Cables climb through the turning base of a robot. This part keeps them off the gears and the grease off them. Heights are from a downward-facing seat in the fixed base.

- Seat: 80 mm across, three M4 threads on a 64 mm circle, and a 50 mm bore from 0 to 14 mm.
- Around it, a housing turns ±170° at up to 260°/s, and gears turn faster. Their smallest bore is 54 mm.
- A 50 × 62 × 7 mm lip seal in the turning housing runs on it from 121 to 128 mm.
- Inside: three 14 mm cables, each with a 26 mm plug that must pass. A rubber guide bush for a 44 mm hole presses in from 94 to 124 mm.
- It is fitted from below, with liquid sealant on the seat to keep the gears' grease in. The only load is cable drag.
- 200 a year.

The seal wants a round, smooth 50 mm surface, and the bush wants a 44 mm bore. That leaves a 3 mm wall, which I turn from C45 hollow bar. Steel takes the lip's rubbing, only 4.54 rad/s × 25 mm = 0.11 m/s.

The outside is 49.96 mm from the flange up to 128.3 mm, so it slips into the base's bore and leaves 2 mm all round to the turning parts. It ends at 132 mm, 4 mm past the seal. The lip has to slide on there as the tube comes up from below, and a plain 0.8 mm chamfer could cut or fold it: at 45° it would leave the end 48.4 mm across, where a lip for a 50 mm shaft wants 46.5 mm or less. So the end is a smooth taper, 25° to the axis, down to 46.5 mm over the last 3.7 mm. It still starts past the seal.

A flange 76 mm across and 4 mm thick stops it at the seat, with three 4.5 mm holes for the screws. The bore's ends are chamfered too, so the cables don't chafe.

CAD program (CadQuery, mm):

```python
"""Cable tube."""

import math
import cadquery as cq

SLIP = 0.04
CLEAR = {2.5: 2.9, 3: 3.4, 4: 4.5, 5: 5.5, 6: 6.6, 8: 9, 10: 11, 12: 13.5, 16: 18}

TUBE_D, TUBE_BORE, TUBE_FLANGE, TUBE_SCREWS = 50, 44, 76, 64
TUBE_FLANGE_T, TUBE_LONG = 4, 132
EDGE = 0.8
LEAD_D, LEAD_ANGLE = 46.5, 25  # a smooth taper at the top, to the axis, leads the seal's lip on

outside, bore, flange = (TUBE_D - SLIP) / 2, TUBE_BORE / 2, TUBE_FLANGE / 2
lead_long = (outside - LEAD_D / 2) / math.tan(math.radians(LEAD_ANGLE))

tube = (
    cq.Workplane("XZ")
    .polyline([
        (bore + EDGE, -TUBE_FLANGE_T),
        (flange - EDGE, -TUBE_FLANGE_T),
        (flange, -TUBE_FLANGE_T + EDGE),
        (flange, -EDGE),
        (flange - EDGE, 0),
        (outside, 0),
        (outside, TUBE_LONG - lead_long),
        (LEAD_D / 2, TUBE_LONG),
        (bore + EDGE, TUBE_LONG),
        (bore, TUBE_LONG - EDGE),
        (bore, -TUBE_FLANGE_T + EDGE),
    ])
    .close()
    .revolve(360, (0, 0), (0, 1))
)

screw_holes = (
    cq.Workplane("XY", origin=(0, 0, -TUBE_FLANGE_T))
    .polarArray(TUBE_SCREWS / 2, 0, 360, 3)
    .circle(CLEAR[4] / 2)
    .extrude(TUBE_FLANGE_T)
)

result = tube.cut(screw_holes)
```
